- Carries a toothed belt pulley and takes torque from a motor coupling. 400 a year.
- Datum: belt centre plane, positive toward the motor.
- Two ball bearings, 8 mm bore, 6 mm wide: at −21 to −15 and 11 to 17. Their inner rings turn with the shaft.
- Pulley: 10 mm bore, from −14.5 to 7.5, slid on from the negative end. Two M4 set screws at −10.5, 90° apart.
- Coupling hub: 8 mm clamping bore, starting at 30.9. The motor's own shaft ends at 51.
- Between bearing and hub the shaft passes a 10 mm hole.
- Belt load up to 355 N at the datum plane; torque 1.8 N m; 625 rpm.

Belt load bends this shaft once every turn. The bearing reactions are 155 N and 200 N, so the moment at the belt is 155 x 18 = 2.8 N m. On the 10 mm seat that gives 28 MPa. Torque in the 8 mm end adds 18 MPa of shear. C45 carries both easily, so the bores of the neighbours set the diameters.

It is turned from both ends, and all seats are ground in one holding so that they run true to each other. The journals are 0.005 mm over 8 mm for a light press in the inner rings. The pulley seat and coupling end are 0.02 mm under size, so those parts slide on.

A 13 mm collar, 2 mm wide, stops the pulley at 7.5 mm. A flat 0.5 mm deep and 6 mm long gives one set screw a positive hold. The shaft ends at 41.5 mm, so it reaches 10.6 mm into the hub. Blackening protects it indoors.

The model, in CadQuery:

```python
"""Drive shaft."""

import cadquery as cq

EDGE = 0.5
LEAD_IN = 0.3
K5 = 0.005
PULLEY_W = 11
FLANGE_T = 1
SWAGE = 0.5
SET_SCREW_AT = -10.5
PULLEY_END = PULLEY_W / 2 + FLANGE_T + 2 * SWAGE
COVER_LIP = 15
DRIVE_BEARING_W = 6
SHAFT_D, SHAFT_SEAT_D, COLLAR_D, COLLAR_W, SHAFT_SLIP = 8, 10, 13, 2, 0.02
LEFT_SHOULDER, RIGHT_SHOULDER, SHAFT_END = -COVER_LIP, 11, 41.5
FLAT_DEPTH, FLAT_L = 0.5, 6
SHAFT_START = LEFT_SHOULDER - DRIVE_BEARING_W
JOURNAL_END = RIGHT_SHOULDER + DRIVE_BEARING_W


def half_section(points):
    """The (radius, z) outline of a round piece, ready to revolve about z."""
    return cq.Workplane("XZ").polyline(points).close()


def shaft_outline():
    """(radius, z) points of the drive shaft: from the left end up to the collar, and from the coupling end up to it."""
    journal, seat, stub = (SHAFT_D + K5) / 2, (SHAFT_SEAT_D - SHAFT_SLIP) / 2, (SHAFT_D - SHAFT_SLIP) / 2
    left = [(journal - EDGE, SHAFT_START), (journal, SHAFT_START + EDGE), (journal, LEFT_SHOULDER), (seat - LEAD_IN, LEFT_SHOULDER),
            (seat, LEFT_SHOULDER + LEAD_IN), (seat, PULLEY_END), (COLLAR_D / 2, PULLEY_END)]
    right = [(stub - EDGE, SHAFT_END), (stub, SHAFT_END - EDGE), (stub, JOURNAL_END + EDGE), (journal, JOURNAL_END), (journal, RIGHT_SHOULDER),
             (SHAFT_SEAT_D / 2, RIGHT_SHOULDER), (SHAFT_SEAT_D / 2, PULLEY_END + COLLAR_W), (COLLAR_D / 2, PULLEY_END + COLLAR_W)]
    return left, right


left, right = shaft_outline()
shaft = half_section([(0, SHAFT_START), *left, *right[::-1], (0, SHAFT_END)]).revolve(360, (0, 0, 0), (0, 1, 0))

# flat for the set screw
flat = cq.Workplane("XY", origin=(SHAFT_SEAT_D / 2, 0, SET_SCREW_AT)).box(2 * FLAT_DEPTH, SHAFT_SEAT_D, FLAT_L)

result = shaft.cut(flat)
```
